- One link of a toy chain. All links are alike, and children clip them together and apart with their fingers.
- Pitch 6.25 mm.
- Datum: the sprocket's mid-plane. Its teeth are 2.6 mm thick, with round seats 2.9 mm across for the chain's cross-bars.
- The smallest sprocket has 10 teeth, so links fold by 36 degrees. Beside its teeth it has a 15 mm drum that the links must clear.
- Here the chain forms closed rings that only turn with their sprockets.
- Splashed with water, no oil.
- 1,800,000 a year.

With 1.8 million a year, one piece has to be the whole link, with no loose pin. A 2.8 mm bar drops into the sprocket's 2.9 mm seat. Its ends carry 1.6 mm pins, and the next link's 1.8 mm eyes spring over them.

The side plates step outward half way along, so that each link's eyes lie outside its neighbour's inner plates. The inner gap is 3.2 mm, which leaves 0.3 mm on each side of the teeth.

On ten teeth the middle of a link lies 9.6 mm from the axis. At 3.4 mm high it clears the 7.5 mm drum radius by 0.4 mm.

The pins reach 0.6 mm into the eyes. The arms are short, and the step stiffens them, so spreading them that far strains them hard. That is the reason for injection-moulded acetal, and clipping by hand has to be tested. The bevels on the pins are too small to help them in alone: they take up only 0.25 mm of the 0.6 mm, so square-edged arms would meet the pins' plain sides, 0.35 mm short of the bevels, and nothing would spread them. That is why the inside edges of the arms have a 0.5 mm bevel as well. It runs round their ends and back along both sides to the step, because a link pressed on from above meets half of each pin on the straight part. The two bevels together cover 0.75 mm, and 0.3 mm of flat stays beside each eye.

CAD program (build123d, mm):

```python
"""Chain link. The bar and its two pins lie on Y; the eyes, one pitch along X, spring over the next link's pins."""

from build123d import *

CHAIN_PITCH, LINK_H, LINK_PIN_D, LINK_EYE_D, LINK_BAR_D = 6.25, 3.4, 1.6, 1.8, 2.8
LINK_INNER, LINK_OUTER, LINK_PIN_Y, LINK_CRANK = (1.6, 2.9), (3.1, 4.5), 3.7, (2.05, 4.2)
ARM_BEVEL = 0.5  # with the pins' own bevels, spreads the arms over the pins
ABOVE = (Align.CENTER, Align.CENTER, Align.MIN)


def facing(origin, way):
    return Plane(origin=origin, z_dir=way)


start, end = LINK_CRANK
with BuildPart() as part:
    with BuildSketch(Plane.XZ.offset(-LINK_INNER[0])):
        Circle(LINK_H / 2)
        Rectangle(end, LINK_H, align=(Align.MIN, Align.CENTER))
    extrude(amount=LINK_INNER[0] - LINK_INNER[1])
    with BuildSketch(Plane.XZ.offset(-LINK_OUTER[0])):
        with Locations((CHAIN_PITCH, 0)):
            Circle(LINK_H / 2)
            Rectangle(CHAIN_PITCH - start, LINK_H, align=(Align.MAX, Align.CENTER))
            Circle(LINK_EYE_D / 2, mode=Mode.SUBTRACT)
    extrude(amount=LINK_OUTER[0] - LINK_OUTER[1])
    # From the round end the bevel runs on along both straight sides; the step then fills it as far as the crank
    chamfer(part.edges().filter_by(GeomType.CIRCLE).filter_by_position(Axis.Y, LINK_OUTER[0] - 0.01, LINK_OUTER[0] + 0.01).sort_by(Axis.X)[-1], ARM_BEVEL)
    with Locations((start, LINK_INNER[1], 0)):
        Box(end - start, LINK_OUTER[1] - LINK_INNER[1], LINK_H, align=(Align.MIN, Align.MIN, Align.CENTER))
    with Locations(facing((0, 0, 0), (0, 1, 0))):
        Cylinder(LINK_BAR_D / 2, LINK_INNER[0], align=ABOVE)
        Cylinder(LINK_PIN_D / 2, LINK_PIN_Y, align=ABOVE)
    chamfer(part.edges().filter_by(GeomType.CIRCLE).filter_by_position(Axis.Y, LINK_PIN_Y - 0.01, LINK_PIN_Y + 0.01), 0.25)
    mirror(about=Plane.XZ)

result = part.part
```
